Please design the base that carries a robot arm's first, vertical axis. Datum: mounting face, z = 0.

- Below: ten M10 threads equally spaced on Ø220; two Ø8 pins at 54° and 126°.
- Above: the drive's output face at z 122, with a Ø53 boss, twelve M5 screws on Ø100, driven from below, and a Ø4 pin. Parts up to Ø142 turn round it above z 123. The Ø160 shoulder starts at z 154, and its seal runs on your top face.
- At 180° a stop unit hangs under the drive's seat on two M6 screws and two Ø8 pins. Its finger passes up at 54.5 to 66 mm from the axis and sweeps 26 mm to each side.
- At 0°, z 80, a Ø7.5 harness leaves into a saddle held by four M5 screws. An M6 earth stud is needed.

Loads: 350 N m tilting, 460 N m about the axis. Indoors, with splashes; 150 a year.

The base is a closed barrel with a foot and an inner floor, so I cast it in A356 in sand. At 150 a year a pattern pays, and a die doesn't.

The foot is Ø248 × 12, which leaves 8.5 mm of metal outside the M10 holes. An 8 mm radius leads into the Ø160 barrel, which matches the shoulder and ends at z 152, 2 mm below it.

The floor is 8 mm thick, from z 114 to 122. Its Ø53 hole centres the drive, and its underside is faced to Ø133 for the screw heads and the stop. Above it, a Ø144 socket clears the turning parts by 1 mm all round. Below it, the room widens from Ø140 to Ø146 at the foot. That gives the core about 1.5° of draft and leaves 7 to 10 mm of wall.

The finger's slot starts 54 mm from the axis and ends on a 71.5 mm radius. At the finger's outer edge this leaves 1.5 mm beyond its sweep.

The model, in FreeCAD:

```python
"""Base."""

import FreeCAD as App
import Part
from FreeCAD import Vector
from math import sin, sqrt, tan

SEAM = 2  # gap between two links, closed by a V-ring
FOOT_D, FOOT_T, FOOT_BLEND, FOOT_PCD, FOOT_HOLES, FOOT_BOLT = 248, 12, 8, 220, 10, 10
FOOT_DOWEL = 8
FOOT_DOWELS = (54, 126)
BASE_D, BASE_H = 160, 152
BASE_ROOM_D, BASE_SEAT_D = (146, 140), 133  # at the foot and under the floor, as cast; faced for the screw heads and the stop
STUD_ANGLE = -70
STUD_Z = 46
STUD_D = 6
STOP_ANGLE = 180
STOP_CORNER = 6
STOP_DOWEL = 8
STOP_DOWEL_AT = (26, 42)
STOP_SCREW = 6
STOP_SCREW_AT = (45.5, 40)
FLOOR_SLOT, FLOOR_SLOT_Z = (54, 71.5), 104  # the finger's way through the base's floor: its straight side and its radius; how far down it is milled
SADDLE_SCREWS = [(y, z) for y in (-24, 24) for z in (32, 104)]
WAY_Z, WAY_D = 80, 22  # harness way through box, saddle and base
STOCK = 2.5
COVE = 3
CLEAR = {5: 5.5, 10: 11}
EDGE = 0.5
CENTRE = 0.02
BREAK, SPOT_BREAK = 0.3, 0.7  # chamfer of the cut edges that a hand meets; of a spot face on a barrel, where it runs out toward the sides
LINK_DOWEL = 270


class S32:
    """One size of joint. z runs toward the output, from the shoulder that the drive stands on in its housing."""
    d = 142  # output bearing, and the pilot of the housing
    output_pcd = 100
    screw = 5
    screws = 12
    flange = 6
    hat = 4
    race = 24
    spline = 14
    plate = 6
    floor = 8  # of the link that is screwed to the output
    sink = 23  # shoulder to the housing's mouth
    bearing = ("6807", 35, 47, 7)  # name, bore, outside, width

    heads_z = flange + hat + race
    spline_z = heads_z + 1
    output_z = spline_z + spline + plate
    floor_z = output_z + floor
    boss_d = bearing[2] + 6
    dowel = min(screw, 4)


def section(*corners):
    """Half section of a round piece, from corners (diameter, z) or (diameter, z, chamfer); a negative chamfer is a radius."""
    points = [Vector(d / 2, 0, z) for d, z, *_ in corners]
    starts, ends, cuts = [], [], []
    for k, (p, corner) in enumerate(zip(points, corners)):
        size = corner[2] if len(corner) == 3 else 0
        back = (points[k - 1] - p).normalize()
        ahead = (points[(k + 1) % len(points)] - p).normalize()
        reach = size
        if size < 0:
            half = back.getAngle(ahead) / 2
            reach = -size / tan(half)
        start, end = p + back * reach, p + ahead * reach
        if size > 0:
            cuts.append(Part.LineSegment(start, end).toShape())
        elif size < 0:
            middle = p + (back + ahead).normalize() * (-size / sin(half) + size)
            cuts.append(Part.Arc(start, middle, end).toShape())
        else:
            cuts.append(None)
        starts.append(start)
        ends.append(end)
    edges = []
    for k, cut in enumerate(cuts):
        if cut:
            edges.append(cut)
        edges.append(Part.LineSegment(ends[k], starts[(k + 1) % len(starts)]).toShape())
    return Part.Face(Part.Wire(edges))


def turned(angle):
    return App.Placement(Vector(0, 0, 0), App.Rotation(Vector(0, 0, 1), angle))


def pos(x, y, z):
    return App.Placement(Vector(x, y, z), App.Rotation())


def polar(pcd, z, angles):
    return [turned(a) * pos(pcd / 2, 0, z) for a in angles]


def spaced(count):
    return [(k + 0.5) * 360 / count for k in range(count)]


def holes(d, depth, at, by=0):
    """Like holes, each going down from its place; by is the chamfer of their mouths."""
    mouth = [(d + 2 * by + 2, 1), (d, -by)] if by else [(d, 1)]
    tool = section((0, 1), *mouth, (d, -depth), (0, -depth)).revolve(Vector(0, 0, 0), Vector(0, 0, 1), 360)
    return [tool.transformed(place.toMatrix()) for place in at]


FOOT_ANGLES = [360 * k / FOOT_HOLES for k in range(FOOT_HOLES)]
BASE_TOP = BASE_H + SEAM + S32.sink
BASE_FLOOR = BASE_TOP - S32.floor_z
SEAT_Z = BASE_TOP - S32.output_z
SPOT_DEEP = 1


def base_section():
    # room for gear and output flange, from its mouth to the pilot
    socket = [(S32.d + 2, BASE_H, EDGE), (S32.d + 2, SEAT_Z), (S32.boss_d, SEAT_Z, EDGE)]
    return section((BASE_ROOM_D[0], 0, 1), (FOOT_D, 0, 1), (FOOT_D, FOOT_T, 1), (BASE_D, FOOT_T, -FOOT_BLEND), (BASE_D, BASE_H, 1), *socket,
                   (S32.boss_d, BASE_FLOOR), (BASE_SEAT_D, BASE_FLOOR), (BASE_SEAT_D, BASE_FLOOR - STOCK), (BASE_ROOM_D[1], BASE_FLOOR - STOCK, -COVE))


def on_barrel(y, z):
    return App.Placement(Vector(sqrt((BASE_D / 2) ** 2 - y * y), y, z), App.Rotation(Vector(0, 1, 0), 90))


STUD_AT = turned(STUD_ANGLE) * on_barrel(0, STUD_Z)


def base_holes():
    return [holes(CLEAR[FOOT_BOLT], FOOT_T, polar(FOOT_PCD, FOOT_T, FOOT_ANGLES), BREAK),
            holes(FOOT_DOWEL + CENTRE, FOOT_T, polar(FOOT_PCD, FOOT_T, FOOT_DOWELS), BREAK),
            holes(CLEAR[S32.screw], S32.floor + 2, polar(S32.output_pcd, SEAT_Z, spaced(S32.screws))),
            holes(S32.dowel + CENTRE, S32.floor + 2, polar(S32.output_pcd, SEAT_Z, [-LINK_DOWEL]))]  # the drive hangs upside down in the base


def base_side_holes():
    screws = [on_barrel(y, z) for y, z in SADDLE_SCREWS]
    return [holes(14, SPOT_DEEP, [STUD_AT], SPOT_BREAK), holes(STUD_D, 12, [STUD_AT]),
            holes(WAY_D, 13, [on_barrel(0, WAY_Z)]), holes(CLEAR[5], SPOT_DEEP, screws), holes(5, 13, screws)]


STOP_AT = turned(STOP_ANGLE)


def both_sides(at, z):
    return [pos(at[0], s * at[1], z) for s in (-1, 1)]


def base_stop_holes():
    top = lambda at: [STOP_AT * place for place in both_sides(at, BASE_FLOOR + S32.floor)]
    return [holes(STOP_SCREW, S32.floor, top(STOP_SCREW_AT)), holes(STOP_DOWEL + CENTRE, S32.floor, top(STOP_DOWEL_AT))]


def floor_slot():
    side, radius = FLOOR_SLOT
    # centre of the corner's radius, and where it meets the slot's round side
    x = side + STOP_CORNER
    y = sqrt((radius - STOP_CORNER) ** 2 - x * x)
    out = Vector(x, y, 0).normalize()
    middle = Vector(x, y, 0) + (out + Vector(-1, 0, 0)).normalize() * STOP_CORNER
    meet = out * radius
    slot = Part.Face(Part.Wire([
        Part.LineSegment(Vector(side, -y, 0), Vector(side, y, 0)).toShape(),
        Part.Arc(Vector(side, y, 0), middle, meet).toShape(),
        Part.Arc(meet, Vector(radius, 0, 0), Vector(meet.x, -meet.y, 0)).toShape(),
        Part.Arc(Vector(meet.x, -meet.y, 0), Vector(middle.x, -middle.y, 0), Vector(side, -y, 0)).toShape(),
    ]))
    return slot.transformed((STOP_AT * pos(0, 0, FLOOR_SLOT_Z)).toMatrix())


def make_base():
    base = base_section().revolve(Vector(0, 0, 0), Vector(0, 0, 1), 360)
    base = base.cut(floor_slot().extrude(Vector(0, 0, BASE_H - FLOOR_SLOT_Z)))
    for tools in base_holes() + base_side_holes() + base_stop_holes():
        base = base.cut(tools)
    return base.removeSplitter()


result = make_base()
Part.show(result)
```
